- Front plate of a 1U fibre drawer. It carries twelve upright adapters or blanks and two latches.
- Datum: centre of the front face, x along, y up.
- Outline: 432 mm wide, within 44.45 mm high.
- Adapters: every 34.5 mm, centred on x = 0. Bodies 9.3 mm wide and 25.9 mm high enter from behind; flanges 34.7 mm high bear on the back. 2 mm screws at y = ±15.35.
- Latches: at x = ±208, y = 0, each in an oblong hole 6.86 mm wide and 8.86 mm high when finished. They snap round a finished thickness of 1.35 mm at most.
- M4 screws: at x = ±208, y = -12.5.
- Drawer lugs: 16 mm wide and 38 mm high, flat on the back at x = ±208.
- Load: 100 N forward at any adapter, held at the latches.
- Indoors; light grey.
- 4,000 a year.

The latches limit the finished thickness to 1.35 mm, so I take 1 mm S235 with 0.07 mm of powder coat on each side. Flat, that fails: near mid-span a 100 N pull gives 10,330 N mm, and an opening with its screw holes leaves 12.6 mm of face, which would see over 4,900 MPa. Both long edges are therefore folded back to a depth of 13 mm, which brings the stress down to 137 MPa. The folds clear the 38 mm lugs.

The turret punches every hole in the flat blank, and the brake makes two bends of 1 mm inside radius. The screw holes end 3.2 mm short of the bends, so folding doesn't pull them oval.

Openings are 9.9 x 26.3 mm. After coating they clear the adapter by 0.46 and 0.26 mm in all. The latch holes are punched 7 x 9 mm, and the coat brings them to the size asked.

The part in FreeCAD (millimetres):

```python
"""Plate. A channel with its face on z = 0 and both flanges toward -z."""

import FreeCAD as App
import Part
from FreeCAD import Vector

WIDTH, HEIGHT, DEPTH = 432, 43.5, 13
SHEET = 1
BEND_R = 1
PORTS = 12
PORT_PITCH = 34.5
OPENING_W, OPENING_L = 9.9, 26.3  # SC duplex cut-out, with room for the coat
SCREW_PITCH, SCREW_HOLE = 30.7, 2.3
LATCH_PITCH = 416
LATCH_HOLE_W, LATCH_HOLE_L = 7, 9  # oblong: the wings catch on its sides, the legs spread toward its ends
SPARE_HOLE, SPARE_DROP = 4.5, 12.5


def rounded_block(height, top, radius):
    """A block of the plate's width and depth, its two long top edges rounded."""
    block = Part.makeBox(WIDTH, height, DEPTH, Vector(-WIDTH / 2, -height / 2, top - DEPTH))
    edges = [
        e for e in block.Edges
        if e.BoundBox.ZMin > top - 0.01 and e.BoundBox.XLength > 1
    ]
    return block.makeFillet(radius, edges)


def round_hole(diameter, x, y):
    return Part.makeCylinder(diameter / 2, SHEET, Vector(x, y, -SHEET))


def latch_hole(x):
    r = LATCH_HOLE_W / 2
    s = (LATCH_HOLE_L - LATCH_HOLE_W) / 2
    outline = Part.Wire([
        Part.LineSegment(Vector(x + r, -s, 0), Vector(x + r, s, 0)).toShape(),
        Part.Arc(Vector(x + r, s, 0), Vector(x, s + r, 0), Vector(x - r, s, 0)).toShape(),
        Part.LineSegment(Vector(x - r, s, 0), Vector(x - r, -s, 0)).toShape(),
        Part.Arc(Vector(x - r, -s, 0), Vector(x, -s - r, 0), Vector(x + r, -s, 0)).toShape(),
    ])
    return Part.Face(outline).extrude(Vector(0, 0, -SHEET))


inside = rounded_block(HEIGHT - 2 * SHEET, -SHEET, BEND_R)
plate = rounded_block(HEIGHT, 0, BEND_R + SHEET).cut(inside)

holes = []
for i in range(PORTS):
    x = (i - (PORTS - 1) / 2) * PORT_PITCH
    holes.append(
        Part.makeBox(OPENING_W, OPENING_L, SHEET, Vector(x - OPENING_W / 2, -OPENING_L / 2, -SHEET))
    )
    for y in (-SCREW_PITCH / 2, SCREW_PITCH / 2):
        holes.append(round_hole(SCREW_HOLE, x, y))

for x in (-LATCH_PITCH / 2, LATCH_PITCH / 2):
    holes.append(latch_hole(x))
    holes.append(round_hole(SPARE_HOLE, x, -SPARE_DROP))

result = plate.cut(holes)
Part.show(result)
```
